Houses the motor that spins a sample table in vacuum, and tilts with it between two links. Origin: where the tilt axis (y) crosses the spin axis (z, toward the table).

- Links: inner faces at y = ±12 mm, 2 mm thick, each with a slot for an M4 screw on the tilt axis. A web joins them 17 mm below that axis; the can turns above it through 90°.
- Tilt stop: a 3 × 8 mm pin parallel to y at x = −5.5, z = 9.5 mm, its outer end at y = 14 mm.
- Motor: up to 12 mm across from z = 4 to 20 mm, then a 12 × 10 mm gearbox to 29 mm. It hangs from a cap threaded M21 × 1, which fills z = 25 to 32 mm. Two thin leads leave downward.
- The turning table hub starts at z = 32.8 mm.
- Load: 0.2 kg at z = 47 mm. Heat: up to 2.4 W.
- Vacuum, unbaked, no trapped air.
- 40 yearly.

In vacuum the motor can lose its heat only by contact and radiation, so I choose 6061, which conducts about ten times better than stainless steel. It is also light on the tilt screws. Bright bar of 28 mm needs no turning outside; two milled flats 24 mm apart fit between the links.

The bore follows the motor: 13 mm for its body and 18 mm for the gearbox, whose corners measure 15.6 mm across. The M21 × 1 thread above ends at a shoulder, on which the cap tightens. Behind the thread's relief the flats leave (24 − 21.3)/2 = 1.35 mm of wall.

Below the motor the can stays solid for the M4 pivot threads, 9 mm deep from each flat. It ends 8 mm below the tilt axis. With its 0.8 mm chamfer the foot sweeps a radius of 15.7 mm, inside the web's 17.

A 4 mm hole through the foot takes the leads and vents the can; its chamfered mouth spares their insulation. The stop pin is pressed into a 2.98 mm hole, drilled right through so that it traps no air.

The part in CadQuery (millimetres):

```python
"""Motor can."""

from math import cos, radians, sin
import cadquery as cq

PITCH = {1.6: 0.35, 2.5: 0.45, 3: 0.5, 4: 0.7, 5: 0.8, 6: 1, 8: 1.25, 10: 1.5}
RELIEF = {0.5: 1.3, 0.7: 1.3, 0.75: 1.3, 1: 2, 1.5: 3.15}  # pitch: width of the groove in which a thread ends
STAGE_TILT = 40
STAGE_W = 24
LINK_ANGLE = 30
TILT_RANGE = (-5, 85)
STOP_HOLE = 2.98
TILT_PIN_R = 11
CAN_D, CAN_FOOT, CAN_TOP = 28, -8, 32
CAN_THREAD = 21
CAN_SHOULDER = 25
CAN_FLOOR, CAN_STEP, CAN_BORES = 3, 17, (4, 13, 18)  # bores for leads, motor and gears
SIDES = (-1, 1)

tilt = radians(STAGE_TILT - LINK_ANGLE - sum(TILT_RANGE) / 2)
TILT_PIN = (TILT_PIN_R * sin(tilt), TILT_PIN_R * cos(tilt))  # x, z

can = (
    cq.Workplane("XY", origin=(0, 0, CAN_FOOT))
    .circle(CAN_D / 2)
    .extrude(CAN_TOP - CAN_FOOT)
    .edges("%CIRCLE")
    .chamfer(0.8)
)
flats = cq.Workplane("XY", origin=(0, 0, CAN_FOOT)).rect(60, STAGE_W).extrude(CAN_TOP - CAN_FOOT)
can = can.intersect(flats)

leads, motor, gears = (diameter / 2 for diameter in CAN_BORES)
thread = CAN_THREAD / 2
relief = (CAN_THREAD + 0.3) / 2
relief_end = CAN_SHOULDER + RELIEF[1]
bores = (
    cq.Workplane("XZ")
    .polyline([
        (0, CAN_FOOT),
        (leads + 0.8, CAN_FOOT),  # a chamfer at the mouth of the bore
        (leads, CAN_FOOT + 0.8),
        (leads, CAN_FLOOR),
        (motor, CAN_FLOOR),
        (motor, CAN_STEP),
        (gears, CAN_STEP),
        (gears, CAN_SHOULDER),
        (relief, CAN_SHOULDER),  # an inside thread that ends in a relief
        (relief, relief_end),
        (thread, relief_end),
        (thread, CAN_TOP),
        (0, CAN_TOP),
    ])
    .close()
    .revolve(360, (0, 0), (0, 1))
)
can = can.cut(bores)

can = can.cut(cq.Workplane("XZ", origin=(0, STAGE_W / 2, 0)).circle((4 - PITCH[4]) / 2).extrude(STAGE_W))
for s in SIDES:
    can = can.cut(cq.Workplane("XZ", origin=(0, s * STAGE_W / 2, 0)).circle(4 / 2).extrude(s * 9))
can = can.cut(
    cq.Workplane("XZ", origin=(0, STAGE_W / 2, 0)).center(*TILT_PIN).circle(STOP_HOLE / 2).extrude(STAGE_W)
)

result = can
```
